Above the contacts of a circuit breaker's pole, the arc must jump from the opened fingers to the foremost plate of a chute and climb it, and this plate is what is needed, 30,000 a year. It stands upright between two insulating cheeks 50.8 mm apart and 1.6 mm thick, each with two slots 2 × 6.1 mm, at 8 and 26 mm above the chute plates' lower edges; the next plate is 2.5 mm behind it, and the chute's lid rests 36 mm above those edges. Measured from its rear face and the same edges, the open fingers stand about 18 mm to the rear at 10 mm down, and an insulating shield lies 16 mm down.

The open fingers are about 18 mm from the plate, so I bring the plate to them. From its lower edge a tongue is bent rearward by 55° and runs on for 15 mm. Its tip ends 13 mm behind the plate's face, about 5 mm from the fingers, and its lowest point is 11.7 mm down, clear of the shield. The arc's foot finds the tip first and has an unbroken steel path up the slope and the plate.

It is blanked from 1.9 mm mild steel, DC01, bent and zinc-plated. The bend has an inner radius equal to the thickness. The tongue is 40 mm wide, and 3 mm of that width stay straight above the bend, so the corners of the 50.8 mm plate are not drawn into it.

Two tabs on each side, 6 mm wide, pass through the cheeks' slots and are staked over outside. They hold plate and cheeks together without screws.

CAD program (CadQuery, mm):

```python
"""Arc horn. Last plate of the chute; its bent tongue takes the arc from the arcing fingers."""

import cadquery as cq
from math import cos, radians, sin


def polar(centre, radius, angle):
    return centre[0] + radius * cos(radians(angle)), centre[1] + radius * sin(radians(angle))


SIDES = (-1, 1)
THIN = 1.9
BAR_W = 50.8
CHUTE_Z = (180, 224)
CHEEK_T = 1.6
ARC_Z = (188, CHUTE_Z[1])
TAB_Z, TAB_W, ARC_CORNER = (196, 214), 6, 1
TAB_HEAD = 0.5  # a staked head's thickness and overhang
HORN_BEND, HORN_NECK, HORN_TONGUE, HORN_W = 55, 3, 15, 40


def chute_tabs(body):
    """Two tabs on each side, staked over the cheeks."""
    outside = BAR_W / 2 + CHEEK_T
    for side in SIDES:
        for z in TAB_Z:
            middle = z - ARC_Z[0]
            tab = cq.Workplane("XY").box(CHEEK_T, THIN, TAB_W)
            head = cq.Workplane("XY").box(TAB_HEAD, THIN + 2 * TAB_HEAD, TAB_W + 2 * TAB_HEAD)
            body = body.union(tab.translate((side * (BAR_W + CHEEK_T) / 2, -THIN / 2, middle)))
            body = body.union(head.translate((side * (outside + TAB_HEAD / 2), -THIN / 2, middle)))
    return body


centre, height = (THIN, 0), ARC_Z[1] - ARC_Z[0]

plate = (
    cq.Workplane("XY", origin=(0, -THIN / 2, HORN_NECK))
    .box(BAR_W, THIN, height - HORN_NECK, centered=(True, True, False))
    .edges("|Y")
    .fillet(ARC_CORNER)
)

# The neck, bend and tongue are one bent strip
root = [polar(centre, r, 180 + HORN_BEND) for r in (THIN, 2 * THIN)]
tip = [polar(p, HORN_TONGUE, 270 + HORN_BEND) for p in root]
tongue = (
    cq.Workplane("YZ")
    .moveTo(0, HORN_NECK)
    .lineTo(0, 0)
    .threePointArc(polar(centre, THIN, 180 + HORN_BEND / 2), root[0])
    .lineTo(*tip[0])
    .lineTo(*tip[1])
    .lineTo(*root[1])
    .threePointArc(polar(centre, 2 * THIN, 180 + HORN_BEND / 2), (-THIN, 0))
    .lineTo(-THIN, HORN_NECK)
    .close()
    .extrude(HORN_W / 2, both=True)
)

result = chute_tabs(plate.union(tongue))
```
